We need the foot plate of a trailer jack, 2,000 a year. It lies on level concrete outdoors and takes 445 kN from a column.

Take the column's axis as origin, with +x towards the wheels. Welded on top are:
- the column, a tube of 114.3 mm outside and 6.35 mm wall, open to rain through side ports;
- three 6 mm upright ribs, running out to 232 mm from the axis at 60, −60 and 180 degrees;
- two 6 mm upright plates, centred on y = ±123, with feet from x = 76 to x = 162.

The 200 mm tyres hang 7 mm above the floor, centred on x = 212, between 131 and 173 mm either side of the middle. Stay clear of them.

The load sits up to 1,295 mm high, and the jack must not tip on a slope under 6 degrees. The welded frame is hung up for painting.

The ribs and the tipping limit set the outline. Six degrees at 1,295 mm needs every edge at least 136 mm from the axis. A triangle with clipped corners follows the three ribs, leaves 8 to 10 mm beyond their toes for weld, and keeps its nearest edge at 154 mm, which gives 6.8 degrees. Its rear edge stops at x = 162, under the ends of the wheel plates and about 11 mm clear of the tyres.

It is laser-cut from 8 mm S355, which welds readily, with 2 mm corner radii. A 10 mm hole on the axis drains the column. An 8 mm hole near the nose is for hanging; it is no smaller than the plate is thick, which suits the laser.

Eight millimetres cannot spread 445 kN evenly by itself. The column bears almost straight down and the ribs must share the load, so the plate needs flat concrete and a proof load.

The part in CadQuery (millimetres):

```python
"""Base."""

import cadquery as cq

BASE_T = 8
BASE_HALF = [(-240, 54), (103, 222), (162, 180)]
HANG_HOLE_D, HANG_HOLE_AT = 8, (-195, -28)
DRAIN_D = 10  # lets water out of the column


def both_sides(half):
    """An outline that is symmetric about the x axis, from the corners of its +y half."""
    return [(x, -y) for x, y in half] + half[::-1]


base = (
    cq.Workplane("XY")
    .polyline(both_sides(BASE_HALF))
    .close()
    .extrude(BASE_T)
    .edges("|Z")
    .fillet(2)
    .faces(">Z")
    .workplane(origin=(0, 0, BASE_T))
    .pushPoints([(0, 0)])
    .hole(DRAIN_D)
    .pushPoints([HANG_HOLE_AT])
    .hole(HANG_HOLE_D)
)

result = base
```
